- One of three cutters that swing freely under the spinning disc of a robotic lawn mower. Together they cut a circle of 160 mm diameter.
- Pivot: 57 mm from the disc's axis, on a screw with a shoulder 6 mm in diameter and 1.2 mm long, under a 10 mm head.
- The disc's edge is at 66 mm radius. A blade that hits something must be able to swing back almost wholly beneath it.
- Speed: 3,300 rpm, in either direction; the mower reverses it to share the wear.
- Wet grass, sand and the odd stone. Owners replace blades, so they must be cheap.
- 60,000 a year for new machines, plus spares.

A thin steel strip does everything here. Stainless 420 hardens to 52 HRC for the edge and resists wet grass, and a compound die blanks outline and hole in one stroke.

The blade is 18 mm wide and reaches 22.5 mm beyond its pivot. Its corners then run at √(79.5² + 9²) = 80 mm, the required radius. The other end extends 12.5 mm behind the hole's centre, for 35 mm in all.

At 0.6 mm thick it weighs about 2.4 g and pulls on its screw with roughly 18 N at full speed. Beside the hole that is only some 3 MPa, so strength does not call for more steel, and a light blade hits stones gently. It has 0.6 mm of play along the shoulder, and the 6.4 mm hole lets it swing.

Both long edges are ground at 15°, because either may lead. The bevels are on the upper face, so the sharp edges lie at the bottom.

The model, in CadQuery:

```python
"""Blade."""

from math import radians, tan
import cadquery as cq

BLADE_L, BLADE_W, BLADE_T, BLADE_EYE, BLADE_HOLE, BLADE_BEVEL = 35, 18, 0.6, 12.5, 6.4, 15

blade = (
    cq.Workplane("XY")
    .center(BLADE_L / 2 - BLADE_EYE, 0)
    .rect(BLADE_L, BLADE_W)
    .extrude(BLADE_T)
    .edges("|Z")
    .fillet(1)
    .faces(">Z")
    .workplane(origin=(0, 0, 0))
    .hole(BLADE_HOLE)
)

for s in (-1, 1):  # both long edges are ground, as the disc changes direction
    bevel = (
        cq.Workplane("YZ")
        .polyline([(s * BLADE_W / 2, 0), (s * (BLADE_W / 2 - 1 / tan(radians(BLADE_BEVEL))), 1), (s * BLADE_W / 2, 1)])
        .close()
        .extrude(BLADE_L, both=True)
    )
    blade = blade.cut(bevel)

result = blade
```
